Inside a lift column, this part joins the lead nut, a linear rail's block and the bracket of a marking head. The head weighs 50 N and hangs 107 mm to one side (x) and 86 mm out (-y).

Origin on the screw's axis, at the seat of the nut's flange, z up.
- Nut: Ø19.94 spigot, 20 long, upwards; Ø34 flange below; M3 screws at y ±13.5. Screw Ø14. Ø18 washers at the column's top must enter the part.
- Rail block: face at x 14, 34 wide, centred on y 0; M4 threads 5 deep on a 26 mm square about z 38.5.
- Column: inside faces at y ±22. Its wall, y -22 to -25, has a slot 30 wide whose round lower end is the bottom stop.
- Bracket: face at y -26, with a keyway 28 wide, 2 deep and 51 high; M4 screws at x ±10, z 32, 45 and 58. It must sit level within 0.05°.

Height up to 85 mm above the origin. 400 a year.

Everything here depends on faces being square to each other, so the carriage is one block of 6061-T6, milled in four set-ups and anodised. The body is 33 x 40 x 76 mm.

A channel 2.5 mm deep and 34.5 mm wide takes the rail block. The block is pressed against one shoulder, which squares the part, and has 0.5 mm free at the other.

A tongue 27.96 mm wide passes through the slot with 1 mm on each side and enters the bracket's keyway by 2 mm. The 0.04 mm of play over about 50 mm of height is 0.05° of tilt. The tongue's lower end is round and seats in the slot's end as the stop.

The nut's spigot sits in a Ø20 bore 21 mm deep. Above it a Ø19 bore clears the screw and the Ø18 washers. The block's M4 screws pass right through, at heights between the bracket's threads, so the crossing holes miss each other by about 2 mm.

The model, in FreeCAD:

```python
"""Carriage."""

import FreeCAD as App
import Part
from FreeCAD import Vector

PITCH = {3: 0.5, 4: 0.7, 5: 0.8, 6: 1}
CORE = {3: 2.5, 4: 3.3, 5: 4.2, 6: 5}
CLEAR = {3: 3.4, 4: 4.5, 5: 5.5, 6: 6.6}


def grid(dx, dy, x=0, y=0):
    """Four points, dx by dy apart about x, y."""
    return [(x + i * dx / 2, y + j * dy / 2) for i, j in ((-1, -1), (1, -1), (1, 1), (-1, 1))]


COLUMN_D = 50
SLIDER_W = 34
SLIDER_H = 28
SLIDER_PITCH = 26
RAIL_X = 42
NUT_D = 20
NUT_SCREW_YS = (-13.5, 13.5)
CARRIAGE_W = 33
CARRIAGE_D = 40
CARRIAGE_H = 76
SLIDER_Z = 38.5
NUT_SEAT = 21
SCREW_BORE = 19
SLIDER_X, SLIDER_SCREWS = RAIL_X - SLIDER_H, grid(SLIDER_PITCH, SLIDER_PITCH, 0, SLIDER_Z)
CHANNEL_PLAY = 0.5  # the block bears on the channel's shoulder at +y and is clear of the one at -y
CHANNEL_YS = (-SLIDER_W / 2 - CHANNEL_PLAY, SLIDER_W / 2)
TONGUE_W, BRACKET_Y = 28, -COLUMN_D / 2 - 1
KEY_DEPTH, KEY_PLAY, TONGUE_TAP, NUT_TAP = 2, 0.04, 13.5, 8  # the tongue keys the bracket level
TONGUE_Y, TONGUE_R = BRACKET_Y - KEY_DEPTH, (TONGUE_W - KEY_PLAY) / 2
BRACKET_XS = (-10, 10)
BRACKET_ZS = (32, 45, 58)


def drilled(body, direction, d, depth, points):
    """Round holes of diameter d, from the points along direction."""
    return body.cut([Part.makeCylinder(d / 2, depth, p, direction) for p in points])


def tapped(body, direction, d, depth, points):
    """Blind threads, drilled three pitches deeper."""
    body = drilled(body, direction, d, depth, points)
    return drilled(body, direction, CORE[d], depth + 3 * PITCH[d], points)


# In (x, z); its round end seats in the end of the column's slot.
left, right = Vector(-TONGUE_R, TONGUE_Y, 0), Vector(TONGUE_R, TONGUE_Y, 0)
round_end = Part.Arc(left, Vector(0, TONGUE_Y, -TONGUE_R), right).toShape()
sides = Part.makePolygon([
    right,
    Vector(TONGUE_R, TONGUE_Y, CARRIAGE_H),
    Vector(-TONGUE_R, TONGUE_Y, CARRIAGE_H),
    left,
])
tongue = Part.Face(Part.Wire([round_end] + sides.Edges)).extrude(
    Vector(0, -CARRIAGE_D / 2 - TONGUE_Y, 0)
)

# one shoulder of this channel squares it to the rail's block
channel = Part.makeBox(
    CARRIAGE_W - SLIDER_X,
    CHANNEL_YS[1] - CHANNEL_YS[0],
    CARRIAGE_H,
    Vector(SLIDER_X, CHANNEL_YS[0], 0),
)

carriage = Part.makeBox(
    CARRIAGE_W, CARRIAGE_D, CARRIAGE_H, Vector(-CARRIAGE_W / 2, -CARRIAGE_D / 2, 0)
)
carriage = carriage.fuse(tongue).cut(channel).removeSplitter()
carriage = drilled(
    carriage, Vector(-1, 0, 0), CLEAR[4], CARRIAGE_W, [Vector(SLIDER_X, y, z) for y, z in SLIDER_SCREWS]
)
carriage = drilled(carriage, Vector(0, 0, 1), NUT_D, NUT_SEAT, [Vector(0, 0, 0)])
carriage = drilled(carriage, Vector(0, 0, 1), SCREW_BORE, CARRIAGE_H + 1, [Vector(0, 0, 0)])
carriage = tapped(carriage, Vector(0, 0, 1), 3, NUT_TAP, [Vector(0, y, 0) for y in NUT_SCREW_YS])
carriage = tapped(
    carriage,
    Vector(0, 1, 0),
    4,
    TONGUE_TAP,
    [Vector(x, TONGUE_Y, z) for x in BRACKET_XS for z in BRACKET_ZS],
)

result = carriage
Part.show(result)
```
